This is the foot of a desk ornament, a small ship's telegraph on a column. Positions are from the centre of the base's top face; angles run counter-clockwise from the right, seen from above.

- Carries a column whose flange is 50 mm across and flat below. Its top slopes, from 1.8 mm thick at the rim to 5 mm at 30.5 mm across, and the screws stand square to that slope, their heads on a 40 mm circle.
- A felt pad, 72 mm across and 1 mm thick, is glued to the underside.
- Three 2.5 mm screws come through the flange. They enter the top face on a 37.7 mm circle at 79, 199 and 319 degrees, lean 18.2 degrees from vertical, running inward as they go down, and reach 12.4 mm into the base.
- Everything above weighs about 305 g, centred 72 mm up. The ornament must not tip on a 15 degree slope.
- A 30 N knock may act 141 mm above the top face.
- No more than 90 mm across, 30 mm high and 80 g.
- Indoors, handled, in full view; a traditional look.
- 1,500 a year.

The 80 g limit rules out solid metal at this size, and a traditional look suggests wood. I turn the base from acacia and varnish it red-brown.

It is 76 mm across and 25.5 mm high. It stands on the felt, whose edge is 36 mm from the centre. That puts the footing far outside what a 15 degree slope needs: (72 + 25.5 + 1) x tan 15° = 26.4 mm, even leaving out the base's own low weight. From the desk up there is an upright band, a bead, a hollow flank of 26 mm radius and a rounded shoulder, all open enough for a turning tool.

A step 1 mm high and 53.5 mm across carries the flange and shows a narrow border round it. It also keeps the screws about 7.9 mm from its edge, three screw diameters, against splitting.

The pilots are 1.8 mm for the 2.5 mm screws and go 14 mm into the wood, 1.6 mm past the tips. They follow the screws' lean, so they are drilled in a jig. More than 11 mm of wood remains below them.

The part in CadQuery (millimetres):

```python
"""Base. The origin is the centre of the underside, z up; the brief's datum, the top face, is at z = BASE_H."""

import math
import cadquery as cq

BASE_D, BASE_H = 76, 25.5
BAND_H, BAND_R = 5.5, 0.8  # upright band at the foot, and its edges
TORUS_D, TORUS_H, TORUS_R = 72, 8, 3  # bead above the band
FLANK_R = 26  # hollow flank
TOP_D, TOP_H, TOP_R = 58, 24.5, 2  # rounded shoulder
PLINTH_D, PLINTH_R = 53.5, 0.6  # low step under the flange
FLANGE_D, FLANGE_RIM, FLANGE_H = 50, 1.8, 5
FOOT_D = 30.5
SCREW_CIRCLE, SCREW_FIRST = 40, 79
SCREW_COUNT = 3
PILOT_D = 1.8
PILOT_DEPTH = 14
FLANGE_SLOPE = math.degrees(math.atan2(FLANGE_H - FLANGE_RIM, (FLANGE_D - FOOT_D) / 2))
SCREW_Z = FLANGE_RIM + (FLANGE_D - SCREW_CIRCLE) / 2 * math.tan(math.radians(FLANGE_SLOPE))
PILOT_START = SCREW_Z / math.cos(math.radians(FLANGE_SLOPE))  # from a screw's head down to the wood
DRILL_POINT = math.tan(math.radians(31))  # 118 degree drills


def corner(x, y):
    """Selects the sketch's vertex nearest to the point."""
    return cq.selectors.NearestToPointSelector((x, y, 0))


def drilled(d, depth):
    """A blind hole from z = 0 upward, with the drill's point."""
    return (
        cq.Workplane("XZ")
        .polyline([(0, 0), (d / 2, 0), (d / 2, depth), (0, depth + d / 2 * DRILL_POINT)])
        .close()
        .revolve(360, (0, 0, 0), (0, 1, 0))
    )


outline = (
    cq.Workplane("XY")
    .moveTo(TOP_D / 2, TOP_H)
    .lineTo(PLINTH_D / 2, TOP_H)
    .lineTo(PLINTH_D / 2, BASE_H)
    .lineTo(0, BASE_H)
    .lineTo(0, 0)
    .lineTo(BASE_D / 2, 0)
    .lineTo(BASE_D / 2, BAND_H)
    .lineTo(TORUS_D / 2, BAND_H)
    .lineTo(TORUS_D / 2, TORUS_H)
    .radiusArc((TOP_D / 2, TOP_H), FLANK_R)
    .close()
)
section = (
    cq.Sketch()
    .face(outline.val())
    .vertices(">X").fillet(BAND_R).reset()
    .vertices(corner(TORUS_D / 2, TORUS_H)).fillet(TORUS_R).reset()
    .vertices(corner(TOP_D / 2, TOP_H)).fillet(TOP_R).reset()
    .vertices(corner(PLINTH_D / 2, BASE_H)).fillet(PLINTH_R).reset()
)
base = cq.Workplane("XZ").placeSketch(section).revolve(360, (0, 0, 0), (0, 1, 0))

# pilot holes, square to the flange's slope
pilot = (
    drilled(PILOT_D, PILOT_START + PILOT_DEPTH)
    .rotate((0, 0, 0), (1, 0, 0), 180)
    .rotate((0, 0, 0), (0, 1, 0), FLANGE_SLOPE)
    .translate((SCREW_CIRCLE / 2, 0, BASE_H + SCREW_Z))
)
for i in range(SCREW_COUNT):
    base = base.cut(pilot.rotate((0, 0, 0), (0, 0, 1), SCREW_FIRST + 360 / SCREW_COUNT * i))

result = base
```
